A sealed camera head on an outdoor robot has a 16 mm opening in each flat side, through which a technician reaches the buttons on a radio. Close that opening so that rain and hose water stay out.

From the opening's centre, M3 threads lie 16 mm to either side. The head's lower edge is 36 mm below, and a bracket begins 26 mm above. The seal is a foam sheet, 1.5 mm thick when free, and 1 mm high washers of 10 mm diameter round the screws set how far it is squeezed. Two a robot makes 200 a year.

With only two screws, on one line, the cover has to press the foam evenly by its own stiffness. I make it a flat plate of 2 mm mild steel, 48 x 50 mm. If the foam pushes back with 0.05 MPa, an edge 25 mm from the screws' line lifts by under 0.02 mm, against a squeeze of 0.5 mm. Thickness isn't a worry, then, and 2 mm also stands up to knocks.

The size gives the foam a land of 17 mm above and below the opening. Beside it, 3 mm of foam remains between the opening and each washer, which is the narrowest place. The cover's top edge ends 1 mm under the bracket. The washers stop the plate, so hard tightening can't crush the seal.

It is laser cut, with 3.4 mm holes for the screws and 3 mm corner radii, then tumbled so that the paint holds on its edges.

The part in build123d (millimetres):

```python
"""Port cover."""

from build123d import *

SHEET = 2
CLEAR = {3: 3.4, 4: 4.5, 5: 5.5, 6: 6.6, 8: 9, 10: 11, 12: 13.5, 16: 16.5, 20: 21}  # clearance holes
PORT_COVER = (48, 50)
PORT_SCREWS = 32
SIDES = (1, -1)  # left, right


def pairs(spots):
    """Each spot and its mirror image across x = 0."""
    return [(s * x, y) for x, y in spots for s in (SIDES if x else (1,))]


def holes(d, spots):
    """Round holes in the sketch that is open."""
    with Locations(*spots):
        Circle(d / 2, mode=Mode.SUBTRACT)


PORT_SPOTS = pairs([(PORT_SCREWS / 2, 0)])

with BuildPart() as cover:
    with BuildSketch():
        RectangleRounded(*PORT_COVER, 3)
        holes(CLEAR[3], PORT_SPOTS)
    extrude(amount=SHEET)

result = cover.part
```
